This part hangs a drum pad on an upright rack rod of 9.5 to 10.5 mm. Measure x from the pad's axis and heights from its underside. Brass seats for M4 screws face up at height 41.5 (x 114.5, y ±20.5) and down at 7.5 (x 100.5, y ±19). Plastic heels end at x 94.5; cheeks stand 51.6 mm apart; above height 29 the pad's wall has a radius of 110.5. An M6 screw at y 0, height 24.5 pushes a jaw, 34 mm wide and 33.2 high, toward the pad. The jaw's groove moves from x 137 to 131.5 and presses on the rod with up to 3 kN. The screw's nut plate, 51 x 29 x 6 mm, pushes back outward from x 150.5. Strokes of 100 N fall up to 110 mm beyond the axis. Sweaty hands touch it; 60,000 a year.

Both the clamping force and the pad's weight should stay in one piece of steel. I fold 2.5 mm S235 into a U, 51 mm wide, whose legs sit on the brass seats and whose end wall backs the nut plate.

Each leg has a 14.5 mm hole drawn out toward the pad into a 90 degree V, so thick and thin rods both seat on two flanks. Between the bends the end wall is flat for 30 mm, enough for the 29 mm plate. Its edges press 3.75 mm from the legs' middle: 1.5 kN there bends the steel at about 106 MPa.

The lower leg runs to x 94.5 and butts on the heels, which take its push when the far rim is struck. The upper leg ends in a 111 mm arc, just clear of the wall. The screw holes are a close 4.3 mm.

A progressive die makes it. The inside bends of 2 mm are tight, so they cross the rolling direction. Tumbling and a black e-coat follow.

CAD program (CadQuery, mm):

```python
"""Clamp bracket."""

from math import asin, cos, radians, sin
import cadquery as cq

STEEL_T, CORNER_R = 2.5, 1.5
BEND_R = 2  # the bracket's front edges are as sharp as the steel bends
BRACKET_X, BRACKET_W, BRACKET_Z, BRACKET_ARC_R = 153, 51, (5, 44), 111
CLAMP_Z = sum(BRACKET_Z) / 2
ROD_HOLE_X, ROD_HOLE_D, VEE_ANGLE, VEE_R = 131.5, 14.5, 90, 1.5
TOP_SCREW = (114.5, 20.5)
LOW_SCREW = (100.5, 19)
LOW_LEG_X = 94.5
STUD_HOLE_D = 6.6
M4_HOLE_D = 4.3


def both_sides(x, y):
    return [(x, y), (x, -y)]


def whole(half):
    """An outline's corners on both sides of y = 0."""
    return half + [(x, -y, r) for x, y, r in half[::-1] if y]


def outline(corners):
    """A sketch from (x, y) corners; a third figure rounds that corner."""
    points = [c[:2] for c in corners]
    face = cq.Sketch().polygon(points + points[:1])
    for x, y, radius in [c for c in corners if len(c) == 3]:
        corner = cq.selectors.NearestToPointSelector((x, y, 0))
        face = face.reset().vertices(corner).fillet(radius)
    return face.reset()


ARC_ANGLE = asin(BRACKET_W / 2 / BRACKET_ARC_R)
TOP_LEG = [
    (BRACKET_ARC_R * cos(ARC_ANGLE), BRACKET_W / 2, CORNER_R),
    (BRACKET_ARC_R / cos(0.9 * ARC_ANGLE), 0, BRACKET_ARC_R),
]
LOW_LEG = [(LOW_LEG_X, BRACKET_W / 2, CORNER_R)]
VEE = ROD_HOLE_D / 2 / sin(radians(VEE_ANGLE / 2))
ROD_HOLE = [
    (ROD_HOLE_X - VEE, 0, VEE_R),
    *[(ROD_HOLE_X + x, y, ROD_HOLE_D / 2 - 0.05) for x, y in ((0, -VEE), (VEE, 0), (0, VEE))],
]


def leg(half, z):
    """The prism over a leg's plan, half as high as the bracket."""
    plan = outline([*both_sides(BRACKET_X, -BRACKET_W / 2), *whole(half)])
    return cq.Workplane("XY", origin=(0, 0, z)).placeSketch(plan).extrude(CLAMP_Z - BRACKET_Z[0])


low, top = BRACKET_Z
length, height = BRACKET_X - LOW_LEG_X, top - low

inside = (
    cq.Workplane("XY", origin=(LOW_LEG_X, 0, low + STEEL_T))
    .box(length - STEEL_T, BRACKET_W, height - 2 * STEEL_T, centered=(False, True, False))
    .edges(">X and |Y")
    .fillet(BEND_R)
)
bracket = (
    cq.Workplane("XY", origin=(LOW_LEG_X, 0, low))
    .box(length, BRACKET_W, height, centered=(False, True, False))
    .edges(">X and |Y")
    .fillet(BEND_R + STEEL_T)
    .cut(inside)
    .intersect(leg(LOW_LEG, low).union(leg(TOP_LEG, CLAMP_Z)))
)

rod_hole = cq.Workplane("XY").placeSketch(outline(ROD_HOLE)).extrude(top)
top_screws = (
    cq.Workplane("XY", origin=(0, 0, top))
    .pushPoints(both_sides(*TOP_SCREW))
    .circle(M4_HOLE_D / 2)
    .extrude(-STEEL_T)
)
low_screws = (
    cq.Workplane("XY", origin=(0, 0, low + STEEL_T))
    .pushPoints(both_sides(*LOW_SCREW))
    .circle(M4_HOLE_D / 2)
    .extrude(-STEEL_T)
)
stud_hole = (
    cq.Workplane("YZ", origin=(BRACKET_X, 0, CLAMP_Z))
    .circle(STUD_HOLE_D / 2)
    .extrude(-STEEL_T)
)

result = bracket.cut(rod_hole).cut(top_screws).cut(low_screws).cut(stud_hole)
```
